The push rod of a ball-screw drive that swings an exoskeleton's thigh sideways. Distances run from the eye's centre along the rod, with the drive retracted.

- Force: 1,400 N peak, 640 N continuous, push and pull.
- Eye: takes a pressed bush 8 mm outside and 8 long, between fork ears 8.8 mm apart.
- Ball nut: M15 × 1 nose from 66 to 72 mm, shoulder at 72. The 10 mm screw reaches down to 29 mm.
- Barrel: 20 mm bore round the nut's end. A bronze bush of 14 mm bore guides the rod; its inner face, at 21 mm, must stop the rod after 34.5 mm of stroke.
- Guide screw M3 × 4 at 61.2 mm, square to the eye's pin, keeps the rod from turning.
- A 6 × 3 magnet faces out on the opposite side at 59.5 mm, its inner face 6.3 mm from the axis.

Quantity: 20 a year.

The stroke fixes the rod's main shoulder: 21 + 34.5 = 55.5 mm from the eye. Above it a 19.6 mm head runs in the barrel and takes the nut's thread, guide screw and magnet. Below it the shank is 13.96 mm, a sliding fit in the bush.

It is turned from 7075 bar, and the eye is then milled and reamed. A 10.5 mm bore takes the screw. The tube round it has 66 mm², so 1,400 N gives 21 MPa. Beside the 8 mm eye bore two walls up to 3 mm thick remain, 37 mm² in all, with about 38 MPa. Aluminium is ample for both, and light.

Bare, though, it would gall and wear in the bronze bush. So the shank is hard-anodised 30 µm thick: turned to 13.93 mm, it grows to 13.96. It is then polished and greased, since the layer comes out rough and would file the bronze. The eye's bore and the threads are masked.

The eye is milled to 7 mm, so the 8 mm bush stands 0.5 mm proud on each side and meets the fork first. The magnet's pocket stops 1 mm short of the screw's bore. A small spot face seats the guide screw's head, 9.4 mm from the axis. Its thread opens into the bore, and the 4 mm screw ends 0.4 mm short of the ball screw, so a longer one must not go in.

The part in FreeCAD (millimetres):

```python
"""Hip rod. z runs along the rod from the eye toward the nut. The eye's centre lies at z = -77.5, so the brief's distances are z + 77.5."""

import FreeCAD as App
import Part
from FreeCAD import Vector

PLAY = 0.04  # running and sliding fits; it comes off the shaft
MAGNET_SEAT = (6.05, 1.7)
SHORTEST, STROKE, BARREL_END = {"hip": 77.5, "ankle": 97.5}, {"hip": 34.5, "ankle": 28.5}, {"hip": -66, "ankle": -84}
BARREL_BORE = 20
ROD_MAGNET_AT = (-6.3, -18)
NUT_END = -5.5
NUT_NOSE = -11.5
NOSE_D = 15
ROD_D = 14  # the shank is drawn as finished, 13.96: turned to 13.93, then hard-anodised 0.03 thick
ROD_BUSH = 9.5
GUIDE_SCREW_AT = -16.3
EYE_WIDTH = 7
EYE_BORE = 8
X, Y, Z = Vector(1, 0, 0), Vector(0, 1, 0), Vector(0, 0, 1)


def spin(*points, at=Vector(0, 0, 0), way=Z, out=Y):
    """Revolves a section of points (diameter, place on the axis), drawn on the side of the axis that out points to."""
    corners = [at + out * (diameter / 2) + way * place for diameter, place in points]
    return Part.Face(Part.makePolygon(corners + corners[:1])).revolve(at, way, 360)


def bore(at, way, out, diameter, depth, lead=0.3):
    """A fitting hole right through, with a lead-in at both ends."""
    return spin((0, 0), (diameter + 2 * lead, 0), (diameter, lead), (diameter, depth - lead), (diameter + 2 * lead, depth), (0, depth),
                at=at, way=way, out=out)


joint = "hip"

eye, head, stop = -SHORTEST[joint], BARREL_BORE - 0.4, BARREL_END[joint] + ROD_BUSH + STROKE[joint]
shank = ROD_D - PLAY

rod = spin(
    (NOSE_D, NUT_END),
    (head - 0.6, NUT_END), (head, NUT_END - 0.3),
    (head, stop + 0.3), (head - 0.6, stop),
    (shank, stop),
    (shank, eye - 7 + 2.5), (shank - 5, eye - 7),
    (0, eye - 7),
    (0, eye + 15.1), (10.5, eye + 17),
    (10.5, NUT_NOSE - 3.2), (NOSE_D - 1, NUT_NOSE - 3.2),
    (NOSE_D - 1, NUT_NOSE - 1.6), (NOSE_D, NUT_NOSE - 1.6),
)

cheek = ROD_D - EYE_WIDTH / 2
for y in (EYE_WIDTH / 2, -ROD_D):
    rod = rod.cut(Part.makeBox(20, cheek, 21.5, Vector(-10, y, eye - 10)))

rod = rod.cut(bore(Vector(0, EYE_WIDTH / 2, eye), -Y, X, EYE_BORE, EYE_WIDTH))

guide_screw = spin((0, 0), (5.7, 0), (5.7, 0.4), (3, 0.4), (3, 6), (0, 6), at=Vector(head / 2, 0, GUIDE_SCREW_AT), way=-X)
rod = rod.cut(guide_screw)

magnet = Part.makeCylinder(MAGNET_SEAT[0] / 2, head / 2 + ROD_MAGNET_AT[0], Vector(-head / 2, 0, ROD_MAGNET_AT[1]), X)
rod = rod.cut(magnet)

result = rod
Part.show(result)
```
